The kiosk's ice maker blows 200 m³/h of warm air out of its back, and a duct on the rear door leads it outside. You design one half. The second is the same piece turned 180 degrees, and they meet at mid-height.

Datum: the duct's axis, where it meets the inside of the door. The door's outlet slots cover 200 x 468 mm about it, under a 220 x 490 insect screen that must lie inside the duct. The ice maker's flat back is 172.5 mm away and 294 wide. Its louvres are 240 wide, from 115 to 249 below the axis; hoses leave it from 265 below.

A sponge seal, 12 wide, clips 10 deep over the duct's free edge. It needs 12.5 mm from that edge to the ice maker when the door is shut. 300 halves a year.

The half is a U of 1.5 mm DC01: one strip, laser-cut, with two rolled corners. Two of them welded together make a box 280 x 510 outside, and the same blank serves top and bottom.

The length follows from the seal: 172.5 - 12.5 = 160 mm.

Inside, 277 x 507 takes the screen with room to lift it out. The seal stands about 5 mm out from the walls, so it covers 290 of the 294 mm of flat back and passes 5 above the hoses.

The corners are R30 outside, so the clip-on seal can follow the edge round without a cut. The lowest louvre ends 4.5 mm above the duct's floor, so the squeezed seal may touch its edge but can't shut it. At 200 m³/h the air moves at only 0.4 m/s, so the duct itself costs almost no pressure.

The part in CadQuery (millimetres):

```python
"""Condenser duct."""

import cadquery as cq

DEPTH = 1300  # over both doors
SKIN = 1.5
ICE_MAKER = (310, 490, 600)
ICE_Y = -14
DUCT = (280, 510)
DUCT_R = 30
DUCT_GAP = 12.5

DUCT_DEEP = DEPTH / 2 - SKIN - ICE_Y - ICE_MAKER[1] - DUCT_GAP


def make_condenser_duct():
    """The lower half of the duct; its edge at z = 0 stands on the door's skin."""
    w, h = DUCT[0] / 2, DUCT[1] / 2
    inside = (
        cq.Workplane("XY", origin=(0, SKIN - h, 0))
        .box(2 * (w - SKIN), h - SKIN, DUCT_DEEP, centered=(True, False, False))
        .edges("|Z and <Y")
        .fillet(DUCT_R - SKIN)
    )
    return (
        cq.Workplane("XY", origin=(0, -h, 0))
        .box(2 * w, h, DUCT_DEEP, centered=(True, False, False))
        .edges("|Z and <Y")
        .fillet(DUCT_R)
        .cut(inside)
    )


result = make_condenser_duct()
```
